- The undriven pivot of a swinging scoop that lifts dog waste. It passes through the wall between a dirty bay and the electronics.
- The scoop must come off from inside the bay while this pivot stays in the wall and keeps it sealed.
- Datum: the robot's middle plane; distances outward along the pivot's axis.
- Scoop: a 1.5 mm sheet cheek, outer face at 65.5, with two 3.2 mm holes 17 apart, one each side of the axis. M3 × 6 screws go in from the bay.
- Wall: inner face at 71.3. A lip seal for an 8 mm shaft lies at 71.4 to 74.4, then a plain bushing with 8 mm bore, whose flange ends at 82.5.
- Swing: about 160°, slow. Worst side load 25 N at the cheek.
- Wet waste and washing water; 300 a year.

The pivot has to stay behind when the scoop leaves, so it is a headed pin held from both sides of the wall. The head lies in the bay. A clip in a groove at 82.7 mm holds the outer end, with 0.2 mm of play beyond the bushing.

The head is 4.5 mm thick, from 65.5 to 70, and stays 1.3 mm off the wall. Two M3 threads go through it; a 6 mm screw through 1.5 mm of sheet fills them exactly. The head is 26 mm long and 12 mm across its flats.

The journal is 7.96 mm, a running fit in the bushing and a smooth track for the seal. From the cheek to the bushing's middle is about 13.5 mm, so 25 N bends it with 340 N mm, or 7 MPa.

Stainless 303 resists the waste and cuts freely. The pin is turned and grooved from bar; then the flats are milled and the holes tapped.

The part in FreeCAD (millimetres):

```python
"""Idle stub."""

import FreeCAD as App
import Part
from FreeCAD import Vector

CLIP_GROOVE_W = 0.8
SIDES = (1, -1)
JOURNAL_D = 7.96
BUSH_FLANGE = (16, 2)
BUSH_X = 80.5
STUB_X, STUB_HEAD_D, STUB_FLATS, STUB_SCREW_R, END_PLAY = (65.5, 70), 26, 12, 8.5, 0.2  # the head that the scoop is screwed to
WIRE_SEAL = (5, 3)
LIFT_HUB_X = 91
BUSH_END = BUSH_X + BUSH_FLANGE[1]


def turned(*points):
    """The solid of an outline (r, z) revolved about z."""
    corners = [Vector(r, 0, z) for r, z in points]
    face = Part.Face(Part.makePolygon(corners + corners[:1]))
    return face.revolve(Vector(0, 0, 0), Vector(0, 0, 1), 360)


STUB_CLIP_X = BUSH_END + END_PLAY
STUB_HEAD_PROFILE = ((JOURNAL_D / 2, STUB_X[1]), (STUB_HEAD_D / 2, STUB_X[1]), (STUB_HEAD_D / 2, STUB_X[0]), (0, STUB_X[0]))
IDLE_STUB_END = STUB_CLIP_X + CLIP_GROOVE_W + WIRE_SEAL[1]
IDLE_STUB_PROFILE = ((0, IDLE_STUB_END), (JOURNAL_D / 2 - 0.5, IDLE_STUB_END), (JOURNAL_D / 2, IDLE_STUB_END - 1), (JOURNAL_D / 2, STUB_CLIP_X + CLIP_GROOVE_W), (3, STUB_CLIP_X + CLIP_GROOVE_W),
                     (3, STUB_CLIP_X), (JOURNAL_D / 2, STUB_CLIP_X), *STUB_HEAD_PROFILE)
STUB_SCREWS = [(0, s * STUB_SCREW_R) for s in SIDES]

stub = turned(*IDLE_STUB_PROFILE)
stub = stub.common(Part.makeBox(STUB_FLATS, 2 * STUB_HEAD_D, LIFT_HUB_X, Vector(-STUB_FLATS / 2, -STUB_HEAD_D, 0)))
for x, y in STUB_SCREWS:
    stub = stub.cut(Part.makeCylinder(3 / 2, STUB_X[1] - STUB_X[0], Vector(x, y, STUB_X[0])))

result = stub.removeSplitter()
Part.show(result)
```
